We need the screw that does the pulling in a hand gear puller. It runs through the head, presses on the end of the shaft and so draws the head and jaws back.

Datum is the front of the head. The head is threaded 5/8-18 UNF from there to 27.5 mm behind it. A plain 17.4 mm bore then continues to 134.5 mm behind the datum, where the screw's drive end stops. With the jaws closed, their hooks lie 153.5 mm in front of the datum, and the point should reach just past them. Give at least 110 mm of travel with the head's thread fully in use.

Load: 53 kN in compression with 102 N m of torque. Users turn it with a 27 mm socket and hit the rear end with a hammer at times. Shaft ends have 60 degree centre holes about 5 mm wide. It works greased, among grit. Yearly need: 4,000.

Compression and torque act together at the thread root, 14.1 mm across: 338 MPa with 184 MPa of shear, about 465 MPa combined. 42CrMo4 hardened to 42 HRC yields above 1,100.

The hexagon is upset on 14.85 mm rod, the pitch diameter from which the thread is rolled up, so little metal is cut away. The point is turned; the whole piece is then hardened and blackened.

From hexagon to point it measures 293 mm, which puts the point 158.5 mm out of the head, 5 mm past the hooks. The 186 mm thread starts 18 mm behind the tip and gives 139 mm of travel with the head's thread full.

The point is a cone of about 83 degrees, so it bears near the mouth of a 60 degree centre hole. Its section there is only 5 mm across and will flatten somewhat at full load; this needs a test. A 13 mm pilot behind it leads into the thread.

The hexagon is 27 mm across flats. A 16 mm round stub behind it takes the hammer instead of the hexagon's corners.

The part in CadQuery (millimetres):

```python
"""Forcing screw. z runs rearward from the front face of its hexagon, which stops 134.5 mm behind the front of the head; the point is at z = -293."""

import math
import cadquery as cq

INCH = 25.4
SCREW_D = 5 / 8 * INCH
SCREW_L = 293
SHANK_D = 14.85  # the blank that the thread is rolled up from: its pitch diameter, class 2A
THREAD_L = 186
PILOT_D, PILOT_L, POINT_L, POINT_D = 13, 18, 7, 0.6
HEX_AF = 27
HEX_L = 15.5
HEX_FACE_D = 25.5
NECK_R = 1  # round relief where the shank meets the hexagon
STUB_D, STUB_L, STUB_CHAMFER = 16, 4.5, 1  # takes hammer blows


def tan(degrees):
    return math.tan(math.radians(degrees))


THREAD_START = PILOT_L - SCREW_L
THREAD_END = THREAD_START + THREAD_L

thread, shank, pilot, stub = SCREW_D / 2, SHANK_D / 2, PILOT_D / 2, STUB_D / 2
face, corner = HEX_FACE_D / 2, HEX_AF / 2 + 3
drop = (corner - face) * tan(30)

hexagon = (
    cq.Workplane("XY")
    .polygon(6, HEX_AF / math.cos(math.radians(30)))
    .extrude(SCREW_L + 1, both=True)
)

screw = (
    cq.Workplane("XZ")
    .moveTo(0, -SCREW_L)
    .lineTo(POINT_D / 2, -SCREW_L)
    .lineTo(pilot, POINT_L - SCREW_L)
    .lineTo(pilot, THREAD_START)
    .lineTo(thread, THREAD_START + thread - pilot)
    .lineTo(thread, THREAD_END)
    .lineTo(shank, THREAD_END)
    .lineTo(shank, 0)
    .threePointArc((shank + NECK_R, NECK_R), (shank + 2 * NECK_R, 0))
    .lineTo(face, 0)
    .lineTo(corner, drop)
    .lineTo(corner, HEX_L - drop)
    .lineTo(face, HEX_L)
    .lineTo(stub, HEX_L)
    .lineTo(stub, HEX_L + STUB_L)
    .lineTo(0, HEX_L + STUB_L)
    .close()
    .revolve(360, (0, 0), (0, 1))
    .faces(">Z")
    .edges()
    .chamfer(STUB_CHAMFER)
    .intersect(hexagon)
)

result = screw
```
